On a camera drone, a plate floats on eight rubber balls and carries the camera's hanging bracket. Twenty are needed a year. Datum: centre of the ball pattern, x across, y rearward.

- The balls stand below at (±21.5, ±33) and (±38, ±22). Each snaps into a 9 mm hole in a 2 mm plate and has a 14 mm lip on top.
- The bracket's flange, 22 mm wide, lies against the underside. Two M3 bolts hold it at x = 0, y = -8 and y = 26.
- Everything hung on the balls weighs 0.53 kg, or 16 N in a 3 g landing.
- Sixteen millimetres lower, a fixed plate is held by M3 screws at x = ±21.5 and ±40.5, y = -2 and y = 10. A 2 mm hex key must reach them from above with everything assembled.
- Low mass is welcome, but the bolts must not pull through.

Access decides this plate. Two openings of 23 x 16 mm, centred at x = ±31 and y = 4, each expose four of the screws below. They reach 2 mm past the screws' centres, enough for a 2 mm key and no more, so material stays round the balls. The nearest ball's lip still has 3 mm of plate before the opening.

Between the openings 39 mm of solid plate remains. The bracket's 22 mm flange lies flat against it, and its two bolts pass 3.2 mm holes 34 mm apart. Washers under their heads spread the 16 N.

The outline goes round the balls 8 mm from their centres, which supports the full 14 mm lip.

The material is 2 mm phenolic laminate, the thickness the balls snap into. All openings and holes are routed in one setting, so the ball pattern stays true to the bracket's bolts.

CAD program (build123d, mm):

```python
"""Floating plate."""

from build123d import *

M3_CLOSE = 3.2
PLATE = 2
CORNER_R = 4  # the outline's inner corners are 1 mm less
RAIL_X = 31
RAIL_BOLT = 9.5
DAMPERS = [(sx * x, sy * y) for x, y in ((21.5, 33), (38, 22)) for sx in (-1, 1) for sy in (-1, 1)]
DAMPER_NECK = 9
DAMPER_MARGIN = 8
DAMPER_WEB = 3
DAMPER_CLAMP_Y, DAMPER_CLAMP_SHIFT = 6, 4  # the screws below: half their distance along y, and their middle
HANGER_SCREW_Y = (-8, 26)  # from the dampers' middle


def holes(spots, d):
    with Locations(*spots):
        Circle(d / 2, mode=Mode.SUBTRACT)


def damper_outline():
    """A lobe round each damper; at the left and right the edge runs straight."""
    corners = sorted(DAMPERS, key=lambda p: Vector(1, 0).get_signed_angle(Vector(*p), Vector(0, 0, 1)))
    x, y = max(DAMPERS)
    with BuildSketch() as outline:
        Polygon(*corners, align=None)
        web = offset(amount=DAMPER_WEB).face().outer_wire()
        with Locations(*[spot for spot in DAMPERS if abs(spot[0]) < x]):
            Circle(DAMPER_MARGIN)
        with GridLocations(2 * x, 0, 2, 1):
            SlotCenterToCenter(2 * y, 2 * DAMPER_MARGIN, rotation=90)
        fillet([v for v in outline.vertices() if web.distance_to(v) < 0.01], CORNER_R - 1)
        holes(DAMPERS, DAMPER_NECK)
    return outline.sketch


outline = damper_outline()
with BuildPart() as plate:
    with BuildSketch():
        add(outline)
        with Locations((-RAIL_X, DAMPER_CLAMP_SHIFT), (RAIL_X, DAMPER_CLAMP_SHIFT)):
            RectangleRounded(2 * RAIL_BOLT + 4, 2 * DAMPER_CLAMP_Y + 4, 2.5, mode=Mode.SUBTRACT)  # a key reaches the screws below
        holes([(0, y) for y in HANGER_SCREW_Y], M3_CLOSE)
    extrude(amount=PLATE)

result = plate.part
```
